- A sliding valve that feeds or drains a pump's control piston. Each pump has two, one for pressure margin and one for cut-off, and the same piece must suit both: 6,000 a year.
- It slides in a honed 6 mm bore in ductile iron. Outlet pressure, up to 250 bar, pushes it from a plug toward a spring.
- Distances from the plug's end, where it rests: pressure enters before 18 mm; metering port, 4 mm across, centred at 25 mm; return port, 4 mm, at 34.5 mm; in one of the two bores also a 4 mm drain port at 44 mm, on the spring side. The spool must keep the return port apart from the spring side: in that bore, the cut-off's, the return runs through the margin valve and can carry outlet pressure; in the other, the spring side holds the load's pressure.
- Travel is 2 mm. At rest the metering port is open to the return by 1 mm; at 1 mm of travel it is shut; at 2 mm it is open to pressure by 1 mm.
- The spring's loose seat has a 118° cone in a 4.5 mm hole, apex at 62.3 mm. The spring may push slightly askew.
- Mineral oil, -25 to 90 °C.

Two lands on a 4 mm stem do the switching. The metering land is 4 mm long, as wide as its port, and lies 22 to 26 mm from the plug. It therefore just shuts the port at 1 mm of travel; a shorter one would join pressure to return there.

The second land, from 37 to 42 mm, clears the return port at rest. After 2 mm of travel 3 mm of it still lies before the drain port; two grooves take up 1 mm of that, which leaves 2 mm of sealing length.

The stem leaves 15.7 mm² for oil in the bore, more than the port's 12.6 mm². At 250 bar it carries 28.3 mm² × 25 MPa = 707 N, or 56 MPa.

The spring end is a 2 mm radius. The seat can rock on it, so a crooked spring doesn't force the spool sideways. Grooves 0.5 mm wide spread the pressure round each land for the same purpose.

I turn it from 16MnCr5 a short length at a time, since so thin a bar bends under the tool. It is case-hardened 0.35 mm deep, which leaves the stem a tough core, and the lands are ground to 5.98 mm.

The model, in FreeCAD:

```python
"""Spool."""

import FreeCAD as App
import Part
from FreeCAD import Vector

M10_STUD = 9.5  # ISO 6149
WAY_D = 4
PORT_PITCH = 9.5
A_Z, T_Z = (-105 - k * PORT_PITCH for k in (1, 3))
VALVE_Z = -175
VALVE_H = 95
SPOOL_D, STEM_D, SPOOL_L, SPOOL_LAP = 6, 4, 62, 1

SPOOL_TOP = VALVE_Z + VALVE_H - M10_STUD
METER, GUIDE = A_Z - SPOOL_TOP + SPOOL_LAP - WAY_D / 2, T_Z - SPOOL_TOP + WAY_D / 2  # lower edges of the lands
SPOOL_LANDS = [(METER, METER + WAY_D), (GUIDE, GUIDE + 5)]
BALANCING, BALANCING_GROOVE = [METER + 1.25, METER + 2.75, GUIDE + 1.25, GUIDE + 2.5, GUIDE + 3.75], (0.5, 0.4)


def spool_body():
    """z is 0 at the plug's end and falls toward the spring, so distances from the plug are negative here; the upper land meters at its port, the lower shuts off the spring room; the spring seat rocks on the round tip."""
    r, stem = SPOOL_D / 2 - 0.01, STEM_D / 2
    bottom = stem - SPOOL_L
    shaft = Part.makeCylinder(stem, -1 - bottom, Vector(0, 0, bottom))
    nose = Part.makeCone(stem, 1, 1, Vector(0, 0, -1))
    tip = Part.makeSphere(stem, Vector(0, 0, bottom), Vector(0, 0, 1), -90, 0, 360)
    lands = [Part.makeCylinder(r, high - low, Vector(0, 0, low)) for low, high in SPOOL_LANDS]
    return shaft.multiFuse([nose, tip, *lands]).removeSplitter()


def ring(inside, outside, high, z):
    base = Vector(0, 0, z)
    return Part.makeCylinder(outside / 2, high, base).cut(Part.makeCylinder(inside / 2, high, base))


wide, deep = BALANCING_GROOVE
spool = spool_body()
for z in BALANCING:  # against hydraulic lock
    spool = spool.cut(ring(SPOOL_D - 2 * deep, SPOOL_D + 1, wide, z - wide / 2))

result = spool
Part.show(result)
```
